If gas builds up in our sealed transformer it must escape at 30 kPa, before the tank is bent for good. This is the fixed half of the relief valve, 400 a year, outdoors in rain and frost.

It screws into a filler neck with an M36 x 1.5 socket, 18 mm deep. A rubber seal lies in a 43 mm recess in the neck's brim, and the metal outside that is a hard stop, 48 mm across.

The moving half is a disc with flat rubber underneath, 36 mm across. Spring and weight hold it down with 18.9 N. A rain skirt, 44 mm outside and 37 mm inside, hangs 1.25 mm below the sealing face. The disc's 6 mm stem needs a guide. Round the stem, below the guide, sits a 12 mm spring that pushes up against this part 11 mm below the sealing face. After 4 mm of lift a 9 mm sleeve on the stem strikes the same surface. Gas, and oil behind it, must get past spring and guide.

The seat's diameter sets the opening pressure. A mean of 28.5 mm gives 638 mm², and 18.9 N over that is 29.6 kPa.

The sealing land is only 0.5 mm wide. The closing force then presses the rubber with 18.9 / (π x 28.5 x 0.5) = 0.42 MPa. Left at the rim's full 3 mm the land would get about 0.06 MPa, so a 2.5 mm chamfer takes the rest away.

A 6 mm web across the 28 mm bore guides the stem in a 6.2 mm hole and takes the spring and the sleeve on its underside. Six 6 mm holes let the gas through. They start 7 mm from the axis, just outside the spring.

The seat stands 4 mm above the hexagon. The disc's skirt can hang round it against rain and still leave 2.75 mm below for the outflow.

It is turned from brass, which doesn't rust at the seat. The 46 mm hexagon takes a spanner, and its underside closes on the neck outside the seal.

CAD program (OpenSCAD, mm):

```openscad
// Valve body. z = 0 is the hexagon's underside, on the neck's brim; the sealing face is at z = SEAT_H.

$fn = 96;

RELIEF_W = 3;
RELIEF_UNDER = 2.3;
LEAD_IN = 1;
RUN_PLAY = 0.2;
PORT_THREAD = 36;
PORT_SPIGOT = 12;
VALVE_AF = 46;  // the body
VALVE_HEX_H = 10;
VALVE_BORE = 28;
SEAT_D = 34;
SEAT_H = 14;
SEAT_LAND = 0.5;  // narrow enough for the spring to press it into the rubber
VALVE_WEB = [3, 9];  // underside and top of the web that guides the stem
GAS_WAYS = 6;  // through the web
GAS_WAY_D = 6;
GAS_WAY_R = 10;
DISC_STEM_D = 6;

eps = 0.01;

// A hexagon on z = 0 whose corners are turned off at both ends.
module hexagon(af, height) {
    intersection() {
        linear_extrude(height)
            circle(r = af / 2 / cos(30), $fn = 6);
        rotate_extrude()
            polygon([
                [0, 0],
                [0.49 * af, 0],
                [0.59 * af, 0.06 * af],
                [0.59 * af, height - 0.06 * af],
                [0.49 * af, height],
                [0, height]
            ]);
    }
}

// The threaded spigot with its relief, and the seat above it.
module turned() {
    seat_chamfer = (SEAT_D - VALVE_BORE) / 2 - SEAT_LAND;
    rotate_extrude()
        polygon([
            [0, -PORT_SPIGOT],
            [PORT_THREAD / 2 - LEAD_IN, -PORT_SPIGOT],
            [PORT_THREAD / 2, -PORT_SPIGOT + LEAD_IN],
            [PORT_THREAD / 2, -RELIEF_W],
            [(PORT_THREAD - RELIEF_UNDER) / 2, -RELIEF_W],
            [(PORT_THREAD - RELIEF_UNDER) / 2, 0],
            [SEAT_D / 2, 0],
            [SEAT_D / 2, SEAT_H - seat_chamfer],
            [SEAT_D / 2 - seat_chamfer, SEAT_H],
            [0, SEAT_H]
        ]);
}

difference() {
    union() {
        hexagon(VALVE_AF, VALVE_HEX_H);
        turned();
    }

    // bore below and above the web
    translate([0, 0, -PORT_SPIGOT - eps])
        cylinder(d = VALVE_BORE, h = PORT_SPIGOT + VALVE_WEB[0] + eps);
    translate([0, 0, VALVE_WEB[1]])
        cylinder(d = VALVE_BORE, h = SEAT_H - VALVE_WEB[1] + eps);

    // stem guide and gas ways
    translate([0, 0, VALVE_WEB[0] - eps]) {
        web_cut = VALVE_WEB[1] - VALVE_WEB[0] + 2 * eps;
        cylinder(d = DISC_STEM_D + RUN_PLAY, h = web_cut);
        for (i = [0 : GAS_WAYS - 1])
            rotate([0, 0, i * 360 / GAS_WAYS])
                translate([GAS_WAY_R, 0, 0])
                    cylinder(d = GAS_WAY_D, h = web_cut);
    }
}
```
